This part fixes an industrial socket outlet to a wall and encloses its wiring, in splashing water, 100,000 times a year, within 180 × 100 mm of wall. Measured up from its lower end and out from the wall, it carries a 74 × 85 mm socket flange centred 39.5 up and 48.5 out, leaning back 24° from square to the wall, whose four 3 mm screws on a 60 mm square reach 12.5 mm deep and pass on 150 N of plug force, while the socket's 62 mm collar runs back behind the flange, its keyway 10.2 mm from the wall. A cover with a sponge seal lands 36 out on two 3.5 mm screws, 100.5 up and 36 either side of the middle, and a 9 to 16 mm cable enters from above by a 20.3 mm hole 23 out, under a clamp bar 120 up with screws 29 mm apart.

The part must be a stiff, insulating box with a leaning face, so it is moulded in flame-retardant PC-ABS and parted at the wall. The plate is 161 × 89 × 8.5 mm, cored from below to a 2.5 mm skin with 1.5 mm ribs to save mass. The box walls are 2.9 mm at the plate and thin with their draft, to 2.3 mm at 36 out and about 1.5 mm beside the roof. Their top edge is a tongue for the cover's seal.

Four bosses behind the seat take the flange screws at about 38 N each. The screws lean 24°, off every slide's direction, so the 2.4 mm pilots are drilled afterwards, 13.2 mm deep. The floor under the socket lies at 12.5 mm, above the keyway's end, so a trough gives that end 0.6 mm of room.

The cable rests in a 10 mm radius saddle between two bosses. The lower fixing slots are open, so the plate drops over screws already set. A 0.6 mm skin near the lower end can be pierced as a drain.

The part in CadQuery (millimetres):

```python
"""Base: x runs up the wall from the lower end, where the socket's mouth is, to the cable end; y runs across from the middle, z out from the wall."""

from math import cos, radians, sin, sqrt, tan

import cadquery as cq

DRAFT, WALL, PLAY = 0.6, 2.5, 0.2
PILOT_D = 2.8
BOSS_R = 3.6
SHORT_SCREW = 13
LONG_SCREW = 22
SEAT_PILOT_D = 2.4
SEAT_PILOT_DEPTH = 13.2
PLATE_L, PLATE_W, PLATE_H, PLATE_R = 161, 89, 8.5, 4
FIX_Y, SLOT_X, SLOT_W, HOLE_X, HOLE_D = 35, 14, 6, 155, 5.5
RIB, RIB_XS, RIB_YS = 1.5, (66, 92, 120, 142), (-18, 18)  # under the plate
BOX_W, TAPER_X, SIDE_R, REAR_X, REAR_W, REAR_R, BOX_WALL = 75, 88, 200, 158, 56, 4.5, 3
BOX_H = 95  # before the roof is cut
SEAT_AT, SEAT_TILT = (39.5, 0, 48.5), 24
SILL_Z, SEAT_BOSS, THROAT_X = 12.5, 6.2, 67  # floor under the socket, width of the screw bosses and their rear end
TROUGH_GAP = 0.6  # between that floor and the socket's keyway
DRAIN_AT, DRAIN_D, DRAIN_SKIN = (29.5, 22), 5.2, 0.6  # knock-out at the low point
CHANNEL_X, CHANNEL_W, CHANNEL_H = 10.5, 6, 3.5  # leads from the drain to the fixing slots
DIMPLE_AT, DIMPLE_R = (4, 8), 2.5
ROOF_X, JOINT_KNEE, JOINT_SLOPE, KNEE_R = 69, (86, 37.5), 12, 8  # top edge of the walls
EAR_X, EAR_Y, POST_R, POST_TOP = 100.5, 36, 4, 36
ARCH_Z, ARCH_R = 17, 23  # rear wall
ENTRY_Z, ENTRY_D = 23, 20.3  # gland hole M20 to IEC 62444
CLAMP_X = 120
CLAMP_Z = 24
CLAMP_PITCH = 29
CLAMP_T = 4
SADDLE_R = 10
SADDLE_DEPTH = 7.5
EAR_TOP = 44
EAR_FLOOR = 39.5
SKIRT_GAP = 0.8
GROOVE_X = 63.2
TONGUE_TOP = -1.3
FLANGE_W, FLANGE_L, FLANGE_T, FLANGE_R, FLANGE_PITCH = 74, 85, 5.5, 7, 60
LAND = 3.2
COLLAR_TILT, COLLAR_OUT, COLLAR_WALL = 10, 15.5, 2
BORE_DEPTH = 38.5
KEY_R = 3.9
KEY_Y = -30
LEDGE_T = 2
SHOULDER_Z = -BORE_DEPTH - LEDGE_T
SEAT = cq.Plane(SEAT_AT, (0, -1, 0), (-cos(radians(SEAT_TILT)), 0, sin(radians(SEAT_TILT))))
ON_SEAT = cq.Location(SEAT)
SOCKET = ON_SEAT * cq.Location((0, 0, FLANGE_T), (1, 0, 0), COLLAR_TILT) * cq.Location((0, 0, COLLAR_OUT))
ALONG_X = cq.Location(cq.Plane.named("YZ"))
CORNERS = [(x * FLANGE_PITCH / 2, y * FLANGE_PITCH / 2) for x in (-1, 1) for y in (-1, 1)]
EARS = [(EAR_X, side * EAR_Y) for side in (-1, 1)]
CLAMP_HOLES = [(CLAMP_X, side * CLAMP_PITCH / 2) for side in (-1, 1)]
CLAMP_PILOT_Z = CLAMP_Z + CLAMP_T - LONG_SCREW - 1
FAR = 170


def placed(part, location):
    """The part moved to a location."""
    return cq.Workplane(obj=part.val().moved(location))


def beyond(plane, offset):
    """A block that fills the space on the normal's side of an offset plane."""
    return cq.Workplane(plane).workplane(offset=offset).rect(2 * FAR, 2 * FAR).extrude(2 * FAR)


def fall(start, slope, x=FAR):
    """The point at x on a line that falls from start toward the cable end."""
    return x, start[1] - (x - start[0]) * tan(radians(slope))


def across(points):
    """A side profile run across the product."""
    return cq.Workplane("XZ").polyline(points).close().extrude(60, both=True)


def outline(path, corners, shift=0):
    """A closed outline through corners (x, y, radius), the first one sharp; shift moves its sides to their left."""
    points = [cq.Vector(x, y, 0) for x, y, _ in corners]
    for i, (_, _, radius) in enumerate(corners):
        into = (points[i] - points[i - 1]).normalized()
        out = (points[(i + 1) % len(points)] - points[i]).normalized()
        turn = into.cross(out).z
        corner = points[i] + (out - into) * (shift / turn)
        if i == 0:
            path = path.moveTo(corner.x, corner.y)
        elif radius:
            radius -= shift
            half_cos = sqrt((1 + into.dot(out)) / 2)
            reach = radius * abs(turn) / (1 + into.dot(out))
            start, end = corner - into * reach, corner + out * reach
            middle = corner + (out - into).normalized() * (radius / half_cos - radius)
            path = path.lineTo(start.x, start.y).threePointArc((middle.x, middle.y), (end.x, end.y))
        else:
            path = path.lineTo(corner.x, corner.y)
    return path.close()


def post(at, radius, start, end, draft=DRAFT):
    """A round post or core pin along z that narrows from start to end."""
    height = abs(end - start)
    tip = radius - height * tan(radians(draft))
    return cq.Workplane(
        obj=cq.Solid.makeCone(radius, tip, height, cq.Vector(*at, start), cq.Vector(0, 0, end - start))
    )


def drilled(d, depth):
    """A blind hole down from z = 0, with the drill's point."""
    profile = [(0, 0), (d / 2, 0), (d / 2, -depth), (0, -depth - 0.3 * d)]
    return cq.Workplane("XZ").polyline(profile).close().revolve(360, (0, 0, 0), (0, 1, 0))


def pad(width, length, start, end, at=(0, 0), radius=0, draft=DRAFT):
    """A rib, block or pocket along z that narrows from start to end."""
    sections = []
    for z in (start, end):
        inset = abs(z - start) * tan(radians(draft))
        section = cq.Sketch().rect(width - 2 * inset, length - 2 * inset)
        if radius:
            section = section.vertices().fillet(radius - inset)
        sections.append(section.moved(cq.Location((*at, z))))
    return cq.Workplane().placeSketch(*sections).loft(ruled=True)


def plan(grow=0, start=0, draft=DRAFT, front=0):
    """The box seen from above, narrowing toward the cable end."""
    half = [
        (front, BOX_W / 2 + grow, 0),
        (TAPER_X, BOX_W / 2 + grow, SIDE_R + grow),
        (REAR_X + grow, REAR_W / 2 + grow, REAR_R + grow),
    ]
    corners = [(x, -y, radius) for x, y, radius in half] + half[::-1]
    foot = outline(cq.Workplane("XY", origin=(0, 0, start)), corners)
    return outline(foot.workplane(offset=BOX_H), corners, BOX_H * tan(radians(draft))).loft(ruled=True)


def box_form(grow=0, lift=0):
    """All under the roof and the stepped joint; grow widens the roof, lift offsets roof and joint."""
    peak = SEAT.toWorldCoords((0, FLANGE_L / 2 + 1))
    ridge = [fall((peak.x, peak.z), SEAT_TILT, x) for x in (-10, ROOF_X)]
    corners = [
        (-10, -5, 0),
        *[(x, z, 0) for x, z in ridge],
        (*JOINT_KNEE, KNEE_R),
        (*fall(JOINT_KNEE, JOINT_SLOPE), 0),
        (FAR, -5, 0),
    ]
    form = outline(cq.Workplane("XZ"), corners, lift).extrude(60, both=True)

    hood = cq.Workplane().box(BOX_W + 2 * grow + 0.4, FAR, FAR).edges("|Z").fillet(FLANGE_R + grow - lift)
    if lift < 0:  # the cover's seal keeps its thickness round the roof's corners
        hood = hood.union(cq.Workplane().box(FAR, FAR, FAR).translate((0, -4, 0)))
    hood = hood.translate((0, FLANGE_L / 2 + lift - FAR / 2, -FAR / 2))
    return form.intersect(placed(hood, ON_SEAT))


def lengthwise(width, height, y, z, radius=0):
    """A bar along x that grows away from the mouth end."""
    return placed(pad(width, height, 20, ROOF_X + 2, (y, z), radius, -DRAFT), ALONG_X)


def throat():
    """The room behind the seat: above the sill, below the roof, between the four screw bosses."""
    low, high = (SEAT.toWorldCoords((0, (SEAT_BOSS + side * FLANGE_PITCH) / 2)).z for side in (-1, 1))
    beside = (FLANGE_PITCH - SEAT_BOSS) / 2 + 10
    room = placed(pad(FLANGE_W - 2 * LAND, FLANGE_L - 2 * LAND + 4, 0, -55, (0, -2), FLANGE_R - 3), ON_SEAT)
    for side in (-1, 1):  # the upper bosses grow out of the side walls, and a rib ties each to the roof
        boss = lengthwise(20, 30, side * beside, high - 15, 2.5).union(
            lengthwise(RIB, 30, side * FLANGE_PITCH / 2, high)
        )
        room = room.cut(boss.intersect(placed(pad(22, 20, -30, 1, (-side * beside, beside), 3.5), ON_SEAT)))
    room = room.cut(lengthwise(FAR, 60, 0, SILL_Z - 30))
    for side in (-1, 1):
        room = room.cut(lengthwise(20, 40, side * beside, low - 20, 2.5))
    return room.cut(beyond("YZ", ROOF_X + 1))


def trough(grow=0):
    """The dip in the sill that takes the rear end of the socket's keyway."""
    return placed(keyway(COLLAR_WALL + TROUGH_GAP + grow, -COLLAR_OUT, SHOULDER_Z - TROUGH_GAP - grow), SOCKET)


def wiring_room():
    """The inside of the box. The walls swell at the screw posts, to lead the seal past them."""
    room = plan(-BOX_WALL, PLATE_H, -DRAFT, THROAT_X)
    for ear in EARS:
        room = room.cut(post(ear, POST_R + 2.2, 0, EAR_TOP))
    return room


def underside():  # coring of the plate, the sill and the lower screw bosses
    depth, reach = PLATE_H - WALL, 2 * (THROAT_X - WALL)
    head, tip = (SEAT.toWorldCoords((0, -FLANGE_PITCH / 2, -deep)) for deep in (0, SEAT_PILOT_DEPTH + 3))
    left, right = (pad(reach, 6, 0, head.z + 0.5, (0, side * (BOX_W / 2 - WALL - 3))) for side in (-1, 1))
    boss = across([(0, tip.z + 14.5), (tip.x - 1, tip.z - BOSS_R), (tip.x, 40), (0, 40)])
    ramps = (
        left.union(right)
        .cut(boss.intersect(pad(FAR, FLANGE_PITCH + SEAT_BOSS, 40, 0)))
        .union(pad(reach, BOX_W - 2 * WALL, 0, SILL_Z - WALL).cut(trough(WALL)))
        .cut(beyond(SEAT, -WALL))
    )

    room = pad(PLATE_L - 2 * WALL, PLATE_W - 2 * WALL, 0, depth, (PLATE_L / 2, 0), PLATE_R - WALL, 1)
    ribs = [pad(RIB, PLATE_W, PLATE_H, -1, (x, 0)) for x in RIB_XS]
    ribs += [pad(2 * FAR, RIB, PLATE_H, -1, (0, y)) for y in RIB_YS]
    for side in (-1, 1):
        ribs.append(pad(2 * SLOT_X + SLOT_W + 4, SLOT_W + 4, PLATE_H, -1, (0, side * FIX_Y), SLOT_W / 2 + 1.5))
        ribs.append(post((HOLE_X, side * FIX_Y), HOLE_D / 2 + WALL, PLATE_H, -1))
        ribs.append(post((CLAMP_X, side * CLAMP_PITCH / 2), BOSS_R - 0.4, PLATE_H, CLAMP_PILOT_Z - 2))
    for rib in ribs:
        room = room.cut(rib)
    room = room.union(ramps)
    for ear in EARS:
        room = room.union(post(ear, POST_R - 1.7, depth - 1, EAR_FLOOR - SHORT_SCREW - 3))
    room = room.union(post(DRAIN_AT, DRAIN_D / 2, depth, SILL_Z - DRAIN_SKIN))
    return room.union(pad(CHANNEL_W, 2 * FIX_Y, 0, CHANNEL_H, (CHANNEL_X, 0)))


def boss_cores():
    """Two wedges that core the upper screw bosses from behind."""
    top = SEAT.toWorldCoords((0, (FLANGE_PITCH + SEAT_BOSS) / 2 - 0.1, -2.6))
    tip = (top.x, top.z)
    wedge = across(
        [
            fall(tip, SEAT_TILT, top.x + 1.5),
            fall(tip, SEAT_TILT, THROAT_X + 1),
            (THROAT_X + 1, top.z + PLAY),
            (top.x + 1.5, top.z),
        ]
    )
    return [
        wedge.intersect(placed(pad(9, FAR, THROAT_X + 1, top.x, (side * (FLANGE_PITCH / 2 - 1.3), 0)), ALONG_X))
        for side in (-1, 1)
    ]


def base_moulding():
    mouths = cq.selectors.BoxSelector((-1, 1 - FIX_Y - SLOT_W, -1), (1, FIX_Y + SLOT_W - 1, 1))
    plate = (
        cq.Sketch()
        .push([(PLATE_L / 2, 0)])
        .rect(PLATE_L, PLATE_W)
        .reset()
        .vertices()
        .fillet(PLATE_R)
        .reset()
        .push([(0, -FIX_Y), (0, FIX_Y)])
        .slot(2 * SLOT_X, SLOT_W, mode="s")
        .reset()
        .vertices(mouths)
        .fillet(1)
    )
    base = cq.Workplane().placeSketch(plate).extrude(PLATE_H, taper=1).faces(">Z").edges().fillet(0.8)
    base = base.cut(post(DIMPLE_AT, DIMPLE_R, PLATE_H, PLATE_H - 0.5, 70))

    step = GROOVE_X - 0.3  # behind it, roof and walls end in a tongue that enters the cover's groove
    behind = beyond("YZ", step)
    walls = plan()
    arch_x = REAR_X - 2 * BOX_WALL
    arch = cq.Workplane("YZ", origin=(arch_x, 0, ARCH_Z)).circle(ARCH_R + TONGUE_TOP).extrude(FAR - arch_x)
    tongue = box_form(SKIRT_GAP, TONGUE_TOP).union(arch).intersect(walls).intersect(behind)
    base = base.union(box_form().intersect(walls).cut(behind)).union(tongue)
    for core in (wiring_room(), throat(), trough(), *boss_cores()):
        base = base.cut(core)

    for ear in EARS:
        base = base.union(post(ear, POST_R, PLATE_H - 1, POST_TOP))
        base = base.cut(post(ear, PILOT_D / 2, POST_TOP, EAR_FLOOR - SHORT_SCREW - 1))
    base = base.cut(underside())

    # Cable saddle between two bosses
    base = base.union(pad(WALL, CLAMP_PITCH, PLATE_H, CLAMP_Z - 1, (CLAMP_X, 0)))
    base = base.cut(
        cq.Workplane("YZ", origin=(CLAMP_X, 0, CLAMP_Z + SADDLE_R - SADDLE_DEPTH))
        .circle(SADDLE_R)
        .extrude(WALL, both=True)
    )
    for hole in CLAMP_HOLES:
        base = base.union(post(hole, POST_R, PLATE_H, CLAMP_Z))
        base = base.cut(post(hole, PILOT_D / 2 + 0.1, CLAMP_Z, CLAMP_PILOT_Z, 0.5))

    for side in (-1, 1):
        base = base.cut(post((HOLE_X, side * FIX_Y), HOLE_D / 2, 0, PLATE_H, -1))
    return base.cut(
        cq.Workplane("YZ", origin=(REAR_X, 0, ENTRY_Z)).circle(ENTRY_D / 2).extrude(2 * BOX_WALL, both=True)
    )


def keyway(grow, start, end, draft=DRAFT):
    """The socket's keyway, with straight flanks and a round floor, on the side toward the wall."""
    radius = KEY_R + grow
    tip = radius - abs(end - start) * tan(radians(draft))
    return (
        cq.Workplane("XY", origin=(0, KEY_Y / 2, start))
        .slot2D(-KEY_Y + 2 * radius, 2 * radius, 90)
        .workplane(offset=end - start)
        .slot2D(-KEY_Y + 2 * tip, 2 * tip, 90)
        .loft(ruled=True)
    )


base = base_moulding()
for x, y in CORNERS:
    base = base.cut(placed(drilled(SEAT_PILOT_D, SEAT_PILOT_DEPTH), ON_SEAT * cq.Location((x, y, 0))))

result = base
```
